The fastest gear after the motor in a small wheel drive takes its power from a brass pinion and hands it on to a nylon wheel. It must run quietly in grease at about 1,500 rpm, in both directions, with a peak torque of 44 mN m.

Interfaces, heights in mm from the gear's back, all teeth module 0.5 at 20°:

- Fixed steel pin, 2 across, through the gear.
- Brass pinion: 12 teeth, shift +0.3, 12.5 away, from −1 to 3.
- Nylon wheel: 36 teeth, shift −0.3, 12.5 away, from 2.8 to 5.5. It passes over this gear's larger part and needs 0.8 of clearance.
- Stops on the pin at −0.15 and 6.25.
- Reductions: 38:12 in, 36:14 out.

Quantity: 400,000 a year.

Acetal suits both neighbours: it slides well on brass and isn't paired with itself. One injection moulding holds a wheel of 38 teeth and a pinion of 14, so there is no joint to slip.

The nylon wheel begins at 2.8 mm, and 0.8 mm must stay free, which leaves 2 mm for the larger teeth. The brass pinion covers that width with 1 mm to spare on each side. The small teeth run on for 4.1 mm, past the nylon wheel. Total length is 6.1 mm, with 0.15 mm of play to each stop.

The tightest spot is the small pinion: 44 / 3.5 = 12.6 N at peak, over 2.7 mm of contact, gives about 12.6 / (2.7 × 0.5 × 0.3) = 31 MPa. Its shift of +0.3 strengthens the roots; the wheel has −0.3 to match its mate. A shallow ring groove in the back leaves a 1.6 mm web. The 2.12 mm bore stays free on the pin even with moulding scatter.

CAD program (build123d, mm):

```python
"""First gear."""

import math
from build123d import *

def polar(centre, radius, angle):
    return centre[0] + radius * math.cos(math.radians(angle)), centre[1] + radius * math.sin(math.radians(angle))


DRAFT = 0.6
SLIP = 0.12  # play of a moulded hole on its pin, more than the 0.1 that it strays
MESHES = [(0.5, 12, 38), (0.5, 14, 36), (0.6, 13, 39), (0.7, 14, 33)]  # module, pinion's teeth, wheel's teeth
PRESSURE_ANGLE, SHIFT, THINNING = 20, 0.3, 0.05  # pinions are shifted out and wheels in; each tooth gives half the backlash
GEAR_Z = [(-8.2, -10.2, -14.3), (-11, -13.7, -18.3), (-18.3, -14.5, -6.5)]
GEAR_WEB, GEAR_RIM, GEAR_HUB = 1.6, 1.4, 3.3
GEAR_RECESS_D, GEAR_RECESS_Z = 4.4, -16.9  # a recess in the second and third gears; this one has none
PIN_D = 2


def disc(centre, radius):
    return Pos(*centre) * Sketch([Face(Wire.make_circle(radius))])


def prism(sketch, z0, z1, plane=Plane.XY):
    return plane.location * Solid.extrude(Pos(0, 0, z0) * sketch.face(), (0, 0, z1 - z0))


def drafted(sketch, z0, z1, true_at=None, angle=DRAFT, plane=Plane.XY):
    """A body that narrows from z0 toward z1. It has the sketch's size at z0, or at true_at."""
    body = prism(sketch, z0, z1)
    sides = [face for face in body.faces() if abs(face.normal_at().Z) < 0.01]
    neutral = Plane((0, 0, z0 if true_at is None else true_at), z_dir=(0, 0, math.copysign(1, z1 - z0)))
    return plane.location * body.draft(sides, neutral, angle)


def rod(centre, d, z0, z1):
    return prism(disc(centre, d / 2), z0, z1)


def ring(centre, radii, z0, z1):
    return drafted(disc(centre, radii[1]) - disc(centre, radii[0]), z0, z1)


def teeth(module, count, shift):
    """An involute gear with full round roots; a tooth lies on +X."""
    pitch = module * count / 2
    base, tip, root = pitch * math.cos(math.radians(PRESSURE_ANGLE)), pitch + module * (1 + shift), pitch - module * (1.25 - shift)
    involute = lambda r: math.sqrt((r / base) ** 2 - 1) - math.acos(base / r)
    thick = module * (math.pi / 2 + 2 * shift * math.tan(math.radians(PRESSURE_ANGLE))) - THINNING
    start = max(base, root + 0.3 * module)
    flank = [(r, math.degrees(thick / (2 * pitch) + involute(pitch) - involute(r))) for r in (start + (tip - start) * f for f in (0, 0.15, 0.4, 0.7, 1))]
    edges, step = [], 360 / count
    for k in range(count):
        at = lambda r, a: polar((0, 0), r, k * step + a)
        rising, falling = [at(r, -a) for r, a in flank], [at(r, a) for r, a in flank[::-1]]
        edges += [Edge.make_spline([Vector(p) for p in rising]), Edge.make_three_point_arc(rising[-1], at(tip, 0), falling[0])]
        edges += [Edge.make_spline([Vector(p) for p in falling]), Edge.make_three_point_arc(falling[-1], at(root, step / 2), at(start, step - flank[0][1]))]
    return Sketch([Face(Wire(edges))])


def root_radius(module, count, shift):
    return module * (count / 2 - 1.25 + shift)


stage = 0

(module, _, count), (next_module, next_count, _) = MESHES[stage : stage + 2]
back, front, end = GEAR_Z[stage]
face, length = abs(front - back), abs(end - back)
with BuildPart() as gear:
    extrude(teeth(module, count, -SHIFT), face, dir=(0, 0, 1))
    add(ring((0, 0), (GEAR_HUB, root_radius(module, count, -SHIFT) - GEAR_RIM), 0, face - GEAR_WEB), mode=Mode.SUBTRACT)
    add(prism(teeth(next_module, next_count, SHIFT), face, length))
    add(rod((0, 0), PIN_D + SLIP, 0, length), mode=Mode.SUBTRACT)
    if stage == 1:
        add(rod((0, 0), GEAR_RECESS_D, abs(GEAR_RECESS_Z - back), length), mode=Mode.SUBTRACT)
    if stage == 2:
        add(rod((0, 0), GEAR_RECESS_D, 0, abs(GEAR_RECESS_Z - back)), mode=Mode.SUBTRACT)

result = gear.part
```
